Two modules of a walk-in outdoor substation are bolted together on site across a 10 mm gap, and this post ends a module's open side, left of the gap as seen from outside, where the fitter stands. Measured from the ground and inward from the end face, two M20 bolts at heights 140 and 2765 mm, 50 mm in, clamp it through a 10 mm spacer to the other module's post; a sill 140 mm square and a ridge beam 140 mm wide, from 2923 to 3103 mm, butt on its inner face 180 mm in, and an end sill 140 mm high and a gable from 2815 mm up join the side away from the gap. The roof's underside is 3110 mm up at the gap and falls 2.5° away from it, a 6 t lift pulls each of the module's four corner posts with 14.7 kN, and 80 are needed a year.

The bolts cross a gap too narrow for a spanner, so their heads or nuts must sit inside the post and be reached from the end wall. A hollow section of 140 x 180 x 4 mm in S235 gives that room, matches the width of sill and ridge beam, and needs only sawing and cutting at 80 a year.

Two pockets of 100 x 210 mm in the outer face, centred on the bolts' heights, let in a spanner for the 30 mm hexagon. The 22 mm holes pass only the wall at the gap, and their 2 mm of play helps two heavy modules to line up.

A pocket and a hole leave about 1970 mm² of section. The lift then gives 14,700 / 1970 = 7.5 MPa on average, so the pockets need no reinforcement. The top is sawn at 2.5°, from 3110 down to 3104 mm, so that the roof lies flat on it.

The model, in build123d:

```python
"""Left joint post, the right one mirrored. z = 0 is the ground and x = y = 0 the middle of the section; the gap lies toward -x, and the outer face, at the end wall, on y = 90."""

from math import radians, tan
from build123d import *

WIDTH = 2640
EAVE = 2995
PITCH = 2.5
JOINT = 10  # gap between the modules
WALL = 4  # of the frame's hollow sections
RAIL, BEAM = 140, 180  # the two sides of the frame's sections
X_IN = JOINT / 2 + RAIL
POCKET_W, POCKET_H, POCKET_R, TIE_Z, TIE_DEPTH, TIE_HOLE = 100, 210, 10, [140, 2765], 50, 22
PLANES = {"X": (Plane.YZ, 1), "Y": (Plane.XZ, -1), "Z": (Plane.XY, 1)}  # a sketch's axes: y z, x z, x y
CUT = Mode.SUBTRACT
FAR = 8000
ORIGIN = [(0, 0)]


def grid(us, vs):
    return [(u, v) for u in us for v in vs]


def roof_z(x):
    """Height of the roof's underside at x from the ridge."""
    return EAVE + (WIDTH - x) * tan(radians(PITCH))


def outline(points, r=0):
    with BuildSketch() as s:
        with BuildLine():
            Polyline(*points, close=True)
        make_face()
        if r:
            fillet(s.vertices(), r)
    return s.sketch


def rects(w, h, at=ORIGIN, r=0):
    with BuildSketch() as s:
        with Locations(*at):
            RectangleRounded(w, h, r) if r else Rectangle(w, h)
    return s.sketch


def circles(d, at=ORIGIN):
    with BuildSketch() as s:
        with Locations(*at):
            Circle(d / 2)
    return s.sketch


def box_section(w, h, wall=WALL, at=(0, 0)):
    with BuildSketch() as s:
        with Locations(at):
            RectangleRounded(w, h, 2 * wall)
            RectangleRounded(w - 2 * wall, h - 2 * wall, wall, mode=CUT)
    return s.sketch


def prism(axis, sketch, start, end, mode=Mode.ADD):
    """Extrudes a sketch along an axis of the part that is being built."""
    plane, sign = PLANES[axis]
    extrude(plane.offset(sign * start) * sketch, amount=end - start, dir=plane.z_dir * sign, mode=mode)


def holes(axis, d, at=ORIGIN, start=-FAR, end=FAR):
    if at:
        prism(axis, circles(d, at), start, end, CUT)


def post_under_roof(w, x):
    """A post at x from the ridge, its top sawn to the roof's pitch."""
    prism("Z", box_section(w, BEAM), 0, roof_z(0))
    prism("Y", outline([(-w, roof_z(x - w)), (w, roof_z(x + w)), (w, FAR), (-w, FAR)]), -BEAM, BEAM, CUT)


def make_right_joint_post():
    """The pockets give a spanner its way to the bolts that tie the modules."""
    with BuildPart() as p:
        post_under_roof(RAIL, X_IN - RAIL / 2)
        prism("Y", rects(POCKET_W, POCKET_H, grid([0], TIE_Z), POCKET_R), -BEAM, 0, CUT)
        holes("X", TIE_HOLE, grid([TIE_DEPTH - BEAM / 2], TIE_Z), end=0)
    return p.part


with BuildPart() as p:
    add(make_right_joint_post())
    mirror(about=Plane.XZ, mode=Mode.REPLACE)

result = p.part
```
